Dust is sucked through a chamber wall into a disposable bag. The bag's stiff collar slides down two rails in front of the wall, and this part seals the joint between them.

- Wall: nearly upright, with a round inlet 32 mm in diameter.
- Collar: 48 mm wide, 54 mm high, bore 31 mm, on the same axis. Its leading edges have a 1 mm chamfer.
- Gap between wall and collar when the bag is in place: 1.35 mm on the inlet's axis with the collar upright. The wall and the rails lean apart toward the top, so a collar that is pushed back onto the rails tips: the gap is then 1.2 mm at 21 mm below the axis, 1.6 mm on the axis and 2.05 mm at 21 mm above it.
- The rails leave 51 mm of width at the collar's foot, and 52 mm at their top.
- The owner changes the bag by hand every week or so. The part stays on the wall, and the collar rubs across it each time.
- Fine dust and hair pass at high speed and must not catch.
- One per dock; 50,000 docks a year.

The collar arrives sideways, so the seal has to give way easily and spring back. A soft foam ring 2 mm thick in the 1.35 mm gap would be squeezed by a third. But the foam pushes the collar back onto the rails, and the gap at the top of the ring grows to 2.05 mm: a 2 mm ring would miss the collar there by 0.05 mm, and dust would leak past the bag. The ring is therefore 2.5 mm thick; it is squeezed by 18% at the top and by half at the bottom. The collar's 1 mm chamfer is too small for the thicker ring: at the bottom it reaches only 2.2 mm from the wall, so the collar's blunt foot pushes against the last 0.3 mm of foam and can tear the ring off. The collar's designer is asked for a 1.5 mm chamfer along the foot; it then reaches 2.7 mm from the wall and rides up on the foam.

A hole of 31 mm, the same as the collar's bore, would be too small: the foam would stand 0.5 mm into the stream all round the 32 mm inlet, with its sticky back toward the flow, where dust and hair catch. The hole is 34 mm, so that its edge lies 1 mm outside the inlet's edge.

The outside diameter of 42 mm gives 4 mm of glued land on the wall. It also lies inside the collar's flat face, which is 46 mm wide between the chamfers, so the face reaches over the ring's outer edge even when the collar sits 1.5 mm to one side.

A flat ring like this is die cut from sheet and stuck in place.

CAD program (build123d, mm):

```python
"""Collar seal."""

from build123d import *

DRAFT = 1
RISER_W = 38


def disc(d, at=(0, 0)):
    return Face(Wire.make_circle(d / 2, Plane(origin=(at[0], at[1], 0))))


PLANES = {"Z": Plane.XY, "X": Plane.YZ, "Y": Plane.XZ}


def prisms(sketch, start, end, draft=DRAFT, along="Z"):
    """Extrudes sketches from start to end along an axis; the sides lean in by the draft. Along X a sketch is (y, z), along Y (x, z)."""
    sign = -1 if along == "Y" else 1
    base = PLANES[along].offset(sign * start)
    way, solids = base.z_dir * sign * (1 if end > start else -1), []
    for face in [f for s in (sketch if isinstance(sketch, list) else [sketch]) for f in s.faces()]:
        solid = Solid.extrude(face.moved(base.location), way * abs(end - start))
        if draft:
            solid = solid.draft([f for f in solid.faces() if abs(f.normal_at().dot(way)) < 0.5], Plane(base.origin, z_dir=way), draft)
        solids.append(solid)
    return solids


def pad(*args, **words):
    add(prisms(*args, **words))


def flat(plan, thick, *holes):
    with BuildPart() as part:
        pad(plan - list(holes) if holes else plan, 0, thick, 0)
    return part.part


result = flat(disc(RISER_W + 4), 2.5, disc(RISER_W - 4))  # the hole's edge lies 1 mm outside the inlet's
```
